Six toe claws go on every toy dinosaur, so we need 600,000 a year. They should be black and glossy against a dull foot, and all six the same piece.

Take the toe's tip at floor level as datum. The toe ends there, 11.8 to 13.2 mm wide and 12.8 to 13.4 high. The foot has a sole below and an upper that meet 5.5 mm over the floor. A 2.4 mm peg stands on the sole 4.5 mm behind the tip, from 2.8 mm up to 5.4 mm. The sole's front wall has a notch there, 5.4 mm wide, with its floor 2.85 mm up. The sole's underside is 1.2 mm over the floor. Sole and upper are hollow behind front walls 1.5 to 1.9 mm thick, which at the seam stand up to 0.5 mm ahead of the tip.

The line should only have to lay the claw in before the foot is closed. The foot slides on the floor, and the claw must not drag. The worst push is about 5 N, when the toy walks into a wall.

At this number the claw must need no glue and no screw. A flat tab, 5 mm wide and 2.55 thick, goes through the notch, and its 2.6 mm hole drops over the peg. The tab fills the height between the notch's floor and the upper with 0.1 mm to spare in all, half below and half above, so closing the foot traps it.

The claw is moulded in black ABS, which takes its gloss from a polished cavity and needs no paint. It is 12 mm long, 10.6 wide and 11.4 high at the toe, a little smaller than every toe end, so one size suits all six. Its underside is 1.3 mm off the floor (`CLAW_BASE`), because the tip sags. Only the front walls grip the tab, over 1.8 mm at the middle toe and 1.4 mm at the side toes, so the 0.1 mm of play lets the claw sag under its own weight. At the middle toe its tip, 11.7 mm ahead of the notch, sinks 0.05 + 11.7 x 0.1 / 1.8 = 0.7 mm; at a side toe it can sink 0.05 + 11.6 x 0.1 / 1.4 = 0.9 mm. An underside 0.5 mm up would be 0.4 mm too low. At 1.3 mm, a level foot has 1.3 - 0.9 = 0.4 mm under the lowest tip. The foot can also rock forward on its wheel, until the skid under the middle toe, 0.3 mm up and 20.5 mm ahead of the wheel, touches the floor. The middle claw's tip, 33.7 mm ahead of the wheel, then comes down by another 0.3 x 33.7 / 20.5 = 0.5 mm, and a side claw's, 20 mm ahead, by 0.3 mm. That leaves 1.3 - 0.7 - 0.5 = 0.1 mm and 1.3 - 0.9 - 0.3 = 0.1 mm; an underside level with the sole's, at 1.2 mm, would leave next to nothing. The claw's top is 12.7 mm up, still below that of every toe.

It is hollow with a 1.5 mm wall, to avoid sink marks on the glossy face. The gate is at the end of the tab, hidden inside the foot.

The part in CadQuery (millimetres):

```python
"""Claw. It points to -x from the tip of its toe; its tab lies on a peg of the sole."""

import math
import cadquery as cq

DRAFT, SKIN_DRAFT = 1.0, 2.0
SKIRT = 2.5
PIN = 2.4
FOOT_WALL = 1.5
SOLE_SEAM = 5.5
SOLE_TOP = 2.8
CLAW = [(2, 5.3, 11.6), (-3, 5.3, 11.2), (-7, 4.6, 9.2), (-10.5, 2.9, 5.4), (-12, 0, 0)]  # x, half width, height
CLAW_BASE, CLAW_PEG = 1.3, 4.5  # the underside is high enough for the tip to sag in the tab's play and not drag


def spaced(samples, count, gap):
    """count of the samples' tuples at even steps, as gap measures them."""
    run = [0.0]
    for a, b in zip(samples, samples[1:]):
        run.append(run[-1] + gap(a, b))
    spots = []
    for k in range(count):
        s = run[-1] * k / (count - 1)
        i = next((i for i, r in enumerate(run) if r > s), len(run) - 1)
        t = (s - run[i - 1]) / (run[i] - run[i - 1])
        spots.append(tuple(u + (v - u) * t for u, v in zip(samples[i - 1], samples[i])))
    return spots


def stations(rows, count):
    """The rows, blended by a spline. The last is a row of no size, which closes as a dome."""
    x, half, height = rows[-2]
    rows = [tuple(2 * u - v for u, v in zip(rows[0], rows[1])), *rows, (x, -half, -height)]
    fine = []
    for k in range(len(rows) - 3):
        for t in (i / 40 for i in range(40)):
            fine.append(tuple(
                b + t * (c - a + t * (2 * a - 5 * b + 4 * c - d + t * (3 * (b - c) + d - a))) / 2
                for a, b, c, d in zip(*rows[k:k + 4])
            ))
    fine = fine[:-3]

    def gap(a, b):
        dx, dy, dz = (v - u for u, v in zip(a, b))
        return math.hypot(dx, dx, dy, dy, dz)

    return spaced(fine, count, gap)


def arch(row, count):
    """Points over a row, from its first edge to its second, down to a skirt below the parting."""
    x, half, height = row
    lean, full, fine = math.tan(math.radians(SKIN_DRAFT)), 2.2, []
    for k in range(121):
        c, s = math.cos(k * math.pi / 120), math.sin(k * math.pi / 120)
        r = (abs(c) ** full + abs(s) ** full) ** (-1 / full)
        fine.append(((half - lean * height * r * s) * r * c, height * r * s))
    foot = half + lean * SKIRT
    points = [(foot, -SKIRT), *spaced(fine, count - 2, math.dist), (-foot, -SKIRT)]
    return [cq.Vector(x, -s, h) for s, h in points]


def curve(p):
    """A smooth line along control points: a uniform cubic, drawn through its knots."""
    knots = [
        p[0],
        (p[1] * 3 + p[2] * 7 + p[3] * 2) * (1 / 12),
        *[(a + b * 4 + c) * (1 / 6) for a, b, c in zip(p[2:-4], p[3:-3], p[4:-2])],
        (p[-4] * 2 + p[-3] * 7 + p[-2] * 3) * (1 / 12),
        p[-1],
    ]
    return cq.Edge.makeSpline(
        knots,
        tangents=[(p[1] - p[0]) * 3, (p[-1] - p[-2]) * 3],
        parameters=[float(k) for k in range(len(knots))],
        scale=False,
    )


def skin(rows, grid, wall=0.0):
    """A smooth body lofted over rows on the XY plane, in grid = (sections, points a section).
    With wall it is the room inside."""
    net = [arch(row, grid[1]) for row in stations(rows, grid[0])]
    if wall:
        def normal(i, j):
            along = net[min(i + 1, grid[0] - 1)][j] - net[max(i - 1, 0)][j]
            over = net[i][min(j + 1, grid[1] - 1)] - net[i][max(j - 1, 0)]
            return along.cross(over).normalized()

        net = [[p + normal(i, j) * wall for j, p in enumerate(line)] for i, line in enumerate(net)]
    for end in (0, -1):
        level = sum(p.x for p in net[end]) / grid[1]
        net[end] = [cq.Vector(level, p.y, p.z) for p in net[end]]
    wires = [cq.Wire.assembleEdges([curve(line), cq.Edge.makeLine(line[-1], line[0])]) for line in net]
    return cq.Workplane(obj=cq.Solid.makeLoft(wires))


def across_foot(corners, half):
    return cq.Workplane("XZ").polyline(corners).close().extrude(half, both=True)


below = cq.Workplane("XY").box(60, 60, 60, centered=(True, True, False)).translate((0, 0, CLAW_BASE - 60))

room = (
    skin(CLAW, (16, 20), FOOT_WALL)
    .translate((0, 0, CLAW_BASE))
    .cut(across_foot([(-1.8, -3), (5, -3), (5, 16), (-2.1, 16)], 9))
)

tab = (
    cq.Workplane("XY", origin=(0, 0, SOLE_TOP + 0.1))
    .moveTo(-1.2, -2.5)
    .lineTo(CLAW_PEG + 1, -2.5)
    .tangentArcPoint((CLAW_PEG + 2.5, -1), relative=False)
    .lineTo(CLAW_PEG + 2.5, 1)
    .tangentArcPoint((CLAW_PEG + 1, 2.5), relative=False)
    .lineTo(-1.2, 2.5)
    .close()
    .extrude(SOLE_SEAM - 0.05 - (SOLE_TOP + 0.1), taper=DRAFT)
)

# a cored hole with a lead-in
r, mouth, floor = PIN / 2 + 0.1, SOLE_TOP + 0.1, SOLE_SEAM + 1
bore = (
    cq.Workplane("XZ", origin=(CLAW_PEG, 0, 0))
    .polyline([(0, mouth - 0.2), (r + 0.1, mouth - 0.2), (r + 0.1, mouth), (r, mouth + 0.1), (r, floor), (0, floor)])
    .close()
    .revolve(360, (0, 0, 0), (0, 1, 0))
)

result = (
    skin(CLAW, (16, 20))
    .translate((0, 0, CLAW_BASE))
    .cut(below)
    .cut(across_foot([(-0.4, -3), (5, -3), (5, 16), (-0.7, 16)], 9))
    .cut(room)
    .union(tab)
    .cut(bore)
)
```
